A pipe crawler measures weld roots with a laser line and a receiver that looks at it from the side. Both work through a recess in the drum's flank. This part is that recess, and it keeps water out of the drum. Origin: on the shell's flat, in the middle of the hood's pocket, u across the drum, v along it, depth inward.

- Shell opening: 42 × 40 mm (u × v), centred at v −3, corners 3.2 mm.
- A hood clamps it from outside: pocket 47.4 × 51.4 mm, 1.9 mm deep, with a 44 × 48 mm opening. A gasket, 0.8 mm when pressed, lies on the flat.
- Line optic at u 14, v 3: 10.5 mm body, 7.9 mm spigot 1.4 mm long.
- Receiver's round pane at u −13.7, v 3: 11 mm across, glued in.
- A 2 mm light baffle centred at u −7, v −3, with a square tab 28 mm long and 0.6 mm deep.
- The laser's barrel ends at depth 10.5 mm.

Ten a year.

A tray with a flange lets one clamped gasket seal the whole recess. The flange is 47 × 51 mm and 1.1 mm thick; with the pressed gasket it fills the depth of the hood's pocket.

The tray's body is 41.6 × 39.6 mm, 0.2 mm clear of the opening all round. It ends at depth 10 mm, half a millimetre short of the laser's barrel. The walls are 1.1 mm, since the hood and shell carry the loads, and the floor is 1.6 mm, enough for the optic's spigot and for a slot.

Two 8 mm holes pass the laser's beam and the receiver's view. The optic and the pane are wider than the holes, so both can be glued down on the floor round them.

The baffle's slot is 0.7 mm deep. A cutter leaves its ends round, so I make its straight part 28 mm long and the square tab drops in.

Milled from 6061, with 3.2 mm inside corners, it needs no small cutter except for that slot.

The part in CadQuery (millimetres):

```python
"""Laser well. x is u and y is v; z = 0 is the shell's flat and +z points outward, so depth is -z."""

import cadquery as cq

LASER_AT = (14, 18)
RECEIVER_AT = (-17, 18)
PANE_T = 1.1
GASKET_SET = 0.8
HOOD_Z = 15
WELL_FLANGE = (47, 51)
WELL_SIZE, WELL_AT, WELL_DEEP, WELL_WALL, WELL_FLOOR = (41.6, 39.6), (0, -3), 10, 1.1, -8.4  # a bright well, whose flange the hood clamps, sinks into the shell
BAFFLE_AT = -7
BAFFLE_T = 2
BAFFLE_TAB = (28, 0.6)
FILTER_AT = -13.7
WELL_PORT = 8


def level(z):
    return cq.Workplane("XY", origin=(0, 0, z))


def rounded_block(z, at, size, radius, height):
    return level(z).center(*at).rect(*size).extrude(height).edges("|Z").fillet(radius)


WELL_PORTS = [(LASER_AT[0], LASER_AT[1] - HOOD_Z), (FILTER_AT, RECEIVER_AT[1] - HOOD_Z)]

flange = rounded_block(GASKET_SET, (0, 0), WELL_FLANGE, 3.2, PANE_T)
body = rounded_block(-WELL_DEEP, WELL_AT, WELL_SIZE, 3.2 + WELL_WALL, WELL_DEEP + GASKET_SET)
pocket = rounded_block(WELL_FLOOR, WELL_AT, [side - 2 * WELL_WALL for side in WELL_SIZE], 3.2, 2 * WELL_DEEP)
baffle_slot = (
    level(WELL_FLOOR)
    .center(BAFFLE_AT, WELL_AT[1])
    .slot2D(BAFFLE_TAB[0] + BAFFLE_T + 0.1, BAFFLE_T + 0.1, 90)
    .extrude(-BAFFLE_TAB[1] - 0.1)
)
ports = level(WELL_FLOOR).pushPoints(WELL_PORTS).circle(WELL_PORT / 2).extrude(-WELL_DEEP)

result = flange.union(body).cut(pocket).cut(baffle_slot).cut(ports)
```
